This part hangs a folding drone leg under a flat plate, 2.5 mm thick, that can be drilled to suit. Take the pivot as datum, at the middle of the hub's width, with x outward, y up in the leg's plane and z along the pivot. The plate's underside passes 17.5 mm from the pivot, measured square to the plate; it is tilted 17 degrees about x and lower at positive z.

The leg's hub is 12 mm wide and turns in two bushes, 8 mm outside with 1 mm flanges. A 4 mm dowel through the leg, 22.6 mm from the pivot, stands out on both sides. It stops the lowered leg at 49 degrees below x with 1.0 kN, and from there the leg swings 112 degrees inward. A 30 x 13 mm servo, with screws 37 mm apart, lies along the lowered leg, 23 degrees off y; its shaft, 7 mm from the case's upper end, is at (26.4, -0.75) and points to negative z. A lock bolt points down y at the pivot: its M8 x 0.75 nose, 11.5 mm long, ends at y = 12.5. Make 400 a year.

Bushes, stop, servo and lock must keep their places to each other, so one block of 7075 holds them all and is milled.

Two cheeks, 3.9 mm thick and 22 mm over all, leave a 14.2 mm fork for the hub and both flanges. An arched slot in each cheek guides the dowel, and its end is the stop. Both cheeks share the 1.0 kN: 1,000 / (2 x 3.9 x 4) = 32 MPa.

The top is cut at 17 degrees to meet the plate, with three M4 threads at x = -22, -11 and 17. The lock needs a seat square to its own axis, so a 13 mm boss rises through the plate and is cut flat 24 mm above the pivot, where the nose's shoulder tightens.

The servo's pocket goes right through the block and is open on the outer side. The servo enters it along the pivot's direction, and its two ears are screwed to the cheek.

The model, in CadQuery:

```python
"""Retract bracket A."""

import math
import cadquery as cq

POD_LOW = -18.5
PLATE_T = 2.5
PIVOT, LEG_TILT, LEG_SPLAY, LEG_OFFSET, LEG_SWING = (15, -8, -38.5), 17, 23, 7, 113
PIVOT_DROP = POD_LOW - PLATE_T - PIVOT[2]
BRACKET_HALF, FORK_HALF, FORK_ROOF, ARCH_R, WINDOW_R, BRACKET_SCREWS = 11, 7.1, 12.5, 28, 12, (-22, -11, 17)
CHEEK_HOLES, CHEEK_HOLE_D = [(-9, 9), (6, 9)], 3.4
BUSH_D = 8
STOP_PIN = 4
STOP_AT = 21.5
LOCK_THREAD = 8
LOCK_NECK = 11.5
LOCK_SEAT = FORK_ROOF + LOCK_NECK
LOCK_BOSS_D = 13
LOCK_BOSS_AT = (LOCK_SEAT * math.cos(math.radians(LEG_TILT)) - PIVOT_DROP) * math.tan(math.radians(LEG_TILT)) / 2
SERVO_AT = (24, -11)
SERVO_L = 30
SERVO_W = 13
SERVO_END = 7
SERVO_HOLES = 37
SERVO_MID = SERVO_L / 2 - SERVO_END


def polar(radius, degrees):
    return radius * math.cos(math.radians(degrees)), radius * math.sin(math.radians(degrees))


def along_leg(across, up):
    """A point given square to the leg and along it, in the bracket's coordinates."""
    c, s = polar(1, LEG_SPLAY)
    return across * c - up * s, across * s + up * c


EAST = (1, 0, 0)
STOP_R = math.hypot(LEG_OFFSET, STOP_AT)
STOP_DOWN = LEG_SPLAY - math.degrees(math.atan2(STOP_AT, LEG_OFFSET))
SERVO_SCREWS = [along_leg(SERVO_AT[0], SERVO_AT[1] - SERVO_MID + end * SERVO_HOLES / 2) for end in (-1, 1)]
BRACKET_BASE = cq.Plane((0, PIVOT_DROP / math.cos(math.radians(LEG_TILT)), 0), EAST, (0, *polar(1, LEG_TILT)))
CHEEK = cq.Plane((0, 0, -BRACKET_HALF), EAST, (0, 0, 1))
LEG = cq.Plane((0, 0, -BRACKET_HALF), (*polar(1, LEG_SPLAY), 0), (0, 0, 1))

servo_y, inner = SERVO_AT[1] - SERVO_MID, SERVO_AT[0] - SERVO_W / 2 - 0.5
mount_left, mount_w = inner - 7, SERVO_W + 7.5

# Arch with the servo mount
mount = (
    cq.Workplane(LEG)
    .center(mount_left + mount_w / 2, servo_y)
    .rect(mount_w, SERVO_HOLES + 7)
    .extrude(2 * BRACKET_HALF)
    .edges("|Z")
    .fillet(2)
)
leg_cos, leg_sin = polar(1, LEG_SPLAY)
arch_corner = along_leg(mount_left, -math.sqrt(ARCH_R**2 - mount_left**2))
side_corner = (ARCH_R, (mount_left + mount_w - ARCH_R * leg_cos) / leg_sin)
bracket = (
    cq.Workplane(CHEEK)
    .moveTo(-ARCH_R, 0)
    .threePointArc((0, -ARCH_R), (ARCH_R, 0))
    .lineTo(ARCH_R, ARCH_R)
    .lineTo(-ARCH_R, ARCH_R)
    .close()
    .extrude(2 * BRACKET_HALF)
    .union(mount)
    .edges(
        cq.selectors.NearestToPointSelector((*arch_corner, 0))
        + cq.selectors.NearestToPointSelector((*side_corner, 0))
    )
    .fillet(3.2)
)

# Servo pocket and holes
pocket = (
    cq.Workplane(LEG)
    .center(inner + SERVO_W, servo_y)
    .rect(2 * SERVO_W, SERVO_L + 1)
    .extrude(2 * BRACKET_HALF)
    .edges("|Z")
    .fillet(1.6)
)
bracket = (
    bracket.cut(pocket)
    .cut(cq.Workplane(CHEEK).circle(BUSH_D / 2).extrude(2 * BRACKET_HALF))
    .cut(cq.Workplane(CHEEK).pushPoints(CHEEK_HOLES).circle(CHEEK_HOLE_D / 2).extrude(2 * BRACKET_HALF))
    .cut(cq.Workplane(CHEEK).pushPoints(SERVO_SCREWS).circle(3 / 2).extrude(BRACKET_HALF - FORK_HALF))
)

# The window's ends stop the leg; its dowel runs along the arch
wedge = (
    cq.Workplane(CHEEK)
    .polyline([(0, 0)] + [polar(3 * ARCH_R, STOP_DOWN - LEG_SWING * share) for share in (0.94, 0.55, 0.15)])
    .close()
    .extrude(2 * BRACKET_HALF)
)
window = (
    cq.Workplane(CHEEK)
    .circle(STOP_R)
    .circle(WINDOW_R)
    .extrude(2 * BRACKET_HALF)
    .intersect(wedge)
    .edges("|Z")
    .filter(lambda e: math.hypot(e.Center().x, e.Center().y) < WINDOW_R + 1)
    .fillet(3.2)
)
first, last = STOP_DOWN - LEG_SWING + 0.2, STOP_DOWN - 0.2
middle = (first + last) / 2
track_in, track_out = STOP_R - (STOP_PIN + 0.2) / 2, STOP_R + (STOP_PIN + 0.2) / 2
track = (
    cq.Workplane(CHEEK)
    .moveTo(*polar(track_out, first))
    .threePointArc(polar(track_out, middle), polar(track_out, last))
    .tangentArcPoint(polar(track_in, last), relative=False)
    .threePointArc(polar(track_in, middle), polar(track_in, first))
    .tangentArcPoint(polar(track_out, first), relative=False)
    .close()
    .extrude(2 * BRACKET_HALF)
)
bracket = bracket.cut(window).cut(track)

# Fork, and the tilted base above it
fork = cq.Workplane("XY", origin=(0, FORK_ROOF - ARCH_R, 0)).box(4 * ARCH_R, 2 * ARCH_R, 2 * FORK_HALF)
above_base = cq.Workplane(BRACKET_BASE).rect(4 * ARCH_R, 4 * ARCH_R).extrude(2 * ARCH_R)
bracket = bracket.cut(fork).cut(above_base)

# Lock boss, cut square at its seat
above_seat = cq.Workplane("ZX", origin=(0, LOCK_SEAT, 0)).rect(4 * ARCH_R, 4 * ARCH_R).extrude(2 * ARCH_R)
boss = (
    cq.Workplane(BRACKET_BASE)
    .center(0, LOCK_BOSS_AT)
    .circle(LOCK_BOSS_D / 2)
    .extrude(LOCK_NECK)
    .cut(above_seat)
)
screws = (
    cq.Workplane(BRACKET_BASE)
    .pushPoints([(a, 0) for a in BRACKET_SCREWS])
    .circle(4 / 2)
    .extrude(-(PIVOT_DROP - FORK_ROOF + 3))
)
lock = cq.Workplane("ZX", origin=(0, FORK_ROOF, 0)).circle(LOCK_THREAD / 2).extrude(LOCK_NECK)

result = bracket.union(boss).cut(screws).cut(lock)
```
